Each of a gantry's four posts needs a head on which the welded top frame lands and is located.

Datum: post axis; x along the machine, y across.
- Below: 200 mm square steel tube, 8 mm wall.
- Above: the frame's flat seat, 240 mm in x and 360 mm in y. It has M16 threads at x ±85, y ±152 and 12 mm dowel bores at x 0, y ±152. Screws and dowels go in from below, beside the tube.
- Cables pass up the axis into a 60 mm entry in the frame.

The frame can arrive with its seats slightly out of place, and the post is shifted to suit. Loads per post in a crash: 4 kN sideways with 3.7 kN m at the head, or 21 kN down. Make 240 a year.

A flat plate does this job: 240 × 360 × 20 mm in S235, cut from 25 mm plate and welded to the tube. Welding distorts it, so its top is faced square to the post afterwards, and only then are the holes drilled and reamed.

The long side carries the screws outside the tube, 52 mm from its face, where a key reaches them from below. In a crash, 3.7 kN m over 170 mm puts 10.9 kN on each of two screws. Over that 52 mm lever, an 87 mm strip of 20 mm plate sees about 100 MPa.

The screw holes are 17.5 mm, so the post can be shifted until the dowels enter. The two dowel holes are reamed to 11.98 mm and grip the pins, which then fix the position. The 90 mm opening keeps its edge clear of the cables and vents the tube. The rim is broken by 0.5 mm for the hands that guide the frame down.

CAD program (build123d, mm):

```python
"""Column cap."""

from collections import namedtuple
from build123d import *

NZ = (0, 0, -1)
CLEAR = {4: 4.5, 5: 5.5, 6: 6.6, 8: 9, 10: 11, 12: 13.5, 16: 17.5, 20: 22}  # ISO 273, medium
COUNTERBORE = {5: 10, 6: 11, 8: 14, 10: 18, 12: 20}
LEAD_IN = 0.5
PIN_PRESS = 0.02
EDGE_BREAK = 0.5  # chamfer on cut edges that a hand or a cable meets
Holes = namedtuple("Holes", "points out d depth kind blind counterbore countersink pitch", defaults=("drill", False, None, None, None))


def clear(points, out, screw, depth, sunk=0):
    return Holes(points, out, CLEAR[screw], depth, counterbore=(COUNTERBORE[screw], sunk) if sunk else None)


def reamed(points, out, d, depth, blind=False):
    return Holes(points, out, d, depth, "ream", blind, countersink=d + 2 * LEAD_IN)


def grid(xs, ys, zs):
    return [(x, y, z) for x in xs for y in ys for z in zs]


def both(half, middle=0):
    return [middle - half, middle + half]


PLATE_T = 20
CAP_L, CAP_W, CAP_R, CAP_BOLT_X, CAP_BOLT_Y, CAP_OPENING = 240, 360, 10, 85, 152, 90
CAP_BOLTS = clear(grid(both(CAP_BOLT_X), both(CAP_BOLT_Y), [0]), NZ, 16, PLATE_T)
CAP_PINS = reamed(grid([0], both(CAP_BOLT_Y), [0]), NZ, 12 - PIN_PRESS, PLATE_T)
HANGING = (Align.CENTER, Align.CENTER, Align.MAX)


def facing(point, out):
    return Location(Plane(point, z_dir=out))


def drill(*sets):
    for holes in sets:
        with Locations(*[facing(point, holes.out) for point in holes.points]):
            Cylinder(holes.d / 2, holes.depth, align=HANGING, mode=Mode.SUBTRACT)
            if holes.counterbore:
                Cylinder(holes.counterbore[0] / 2, holes.counterbore[1], align=HANGING, mode=Mode.SUBTRACT)
            if holes.countersink:
                Cone(holes.d / 2, holes.countersink / 2, (holes.countersink - holes.d) / 2, align=HANGING, mode=Mode.SUBTRACT)


holes = (CAP_BOLTS, CAP_PINS)

with BuildPart() as plate:
    with BuildSketch():
        RectangleRounded(CAP_L, CAP_W, CAP_R)
        Circle(CAP_OPENING / 2, mode=Mode.SUBTRACT)  # cable way and vent
    extrude(amount=PLATE_T)
    chamfer([edge for face in plate.faces().filter_by(Plane.XY) for edge in face.outer_wire().edges()], EDGE_BREAK)
    drill(*holes)

result = plate.part
```
